- A sliding deck passes through the tower of a laboratory machine. On each side a space lies between this passage and the outer wall; on the right it holds cables. The liner screens this space from hands and splashes.
- Datum: x out from the machine's middle, y from the tower's middle, z from the bench.
- It fixes to the outer face of a side beam at x 203. The beam's top edge is at z 77, and its M3 threads are at y -90, 0 and 90, z 68.
- Without its tips, the moving head comes down to z 97. Its parts below z 150 come out to x 201.3.
- Plates and racks on the deck reach z 108.5.
- Front and rear covers have their inner faces at y ±113. A window closes the front opening from z 133 up.
- No load but a wiping hand, with 70% ethanol.
- The same piece serves left and right: 300 a year.

The liner only screens, so a flat sheet is enough: 5052-H32, 2 mm thick, laser-cut and anodised, with no bends. Being flat, it fits either side when turned round.

- **Place:** it lies on the beam's outer face, so its inner side is at x 203 and the head passes with 1.7 mm to spare.
- **Height:** 67 mm, from z 60 to 127. The lower 17 mm lap the beam and take the three screws. The top stands 18.5 mm above the tallest racked tips and ends 6 mm below the window's lower edge.
- **Length:** 224 mm leaves 1 mm to each cover, so the covers can be lowered past it.
- **Holes:** 3.4 mm for M3, 8 mm above the lower edge. Above the beam the sheet has none. Nothing fixes to it there, and even two open holes of the same size, at y ±10, z 106, would let splashes through the screen, on the right toward the cables.

The model, in CadQuery:

```python
"""Liner, drawn lying flat, as it sits on the right side.

Here x runs along the machine's y, from the tower's middle; y runs up from the lower edge, at the machine's z 60;
and z runs outward from the face on the beam, at the machine's x 203.
"""

import cadquery as cq

CLEAR = {3: 3.4, 4: 4.5, 5: 5.5}
DEPTH = 232
COVER_T = 3
LINER_Z, LINER_T = (60, 127), 2
MID_Y = DEPTH / 2
LINER_SCREWS = [(MID_Y + y, 68) for y in (-90, 0, 90)]


low, high = LINER_Z
liner = (
    cq.Workplane("XY")
    .box(DEPTH - 2 * COVER_T - 2, high - low, LINER_T, centered=(True, False, False))
    .edges("|Z")
    .fillet(2)
    .faces(">Z")
    .workplane(origin=(0, 0, 0))
    .pushPoints([(y - MID_Y, z - low) for y, z in LINER_SCREWS])
    .hole(CLEAR[3])
)

result = liner
```
